A slab loader's carriage drives itself along a toothed rack, and this ledge carries that rack on the inner wall of a bridge beam, 30 a year, in wet quartz dust. Measured out from the beam's wall, the rack's back stands at 10 mm, its screw line at 21 mm, its tooth roots at 33 mm and the nearest tips of the pinion at 34 mm. The rack is 4,524 mm long in three butted lengths and lies on the ledge's top; its 18 counterbored holes for M8 screws are 260 mm apart, with 21 mm of rack under each head, and the drive, when its brake drops, pushes it along with up to 4,400 N.

The ledge has to hold the rack straight without getting in the pinion's way. Bright S235 flat, 30 × 20, comes with good faces and needs only sawing to 4,530 mm, 3 mm beyond the rack at each end.

At 30 mm wide it ends behind the tooth roots and 4 mm outside the pinion's tip circle, so an error in the carriage's height can't bring the two together. The 10 mm between rack and beam leaves room for the upper weld.

The 20 mm thickness takes 14 mm of thread from an M8 × 35 screw. Each length of rack has six of the screws, so 4,400 N is 733 N each.

Welding a bar this long pulls it out of line. The M8 holes are therefore drilled and tapped in a jig after welding, 6 mm off the bar's middle toward the rack's teeth.

The model, in OpenSCAD:

```openscad
// Rack ledge. The origin is the middle of its underside; the beam's wall is at y = 15, and the rack's teeth lie toward -y.

$fn = 96;
eps = 0.01;

BEAM_TUBE = [150, 300, 6];
BEAM_Y = 415;
BEAM_IN = BEAM_Y - BEAM_TUBE[0] / 2;
RACK_BACK = BEAM_IN - 10;  // clear of the ledge's weld
RACK_HOLE_Y = RACK_BACK - 11;
RACK_HOLES = [18, 260];
LEDGE = [30, 20, 4530];

function row(count, pitch) = [for (i = [0 : count - 1]) (i - (count - 1) / 2) * pitch];

// A centred rectangular plate with holes of diameter d at points.
module plate(length, width, thickness, d, points) {
    difference() {
        translate([-length / 2, -width / 2, 0])
            cube([length, width, thickness]);
        for (p = points)
            translate([p[0], p[1], -eps])
                cylinder(d = d, h = thickness + 2 * eps);
    }
}

plate(LEDGE[2], LEDGE[0], LEDGE[1], 8,
      [for (x = row(RACK_HOLES[0], RACK_HOLES[1])) [x, RACK_HOLE_Y - BEAM_IN + LEDGE[0] / 2]]);
```
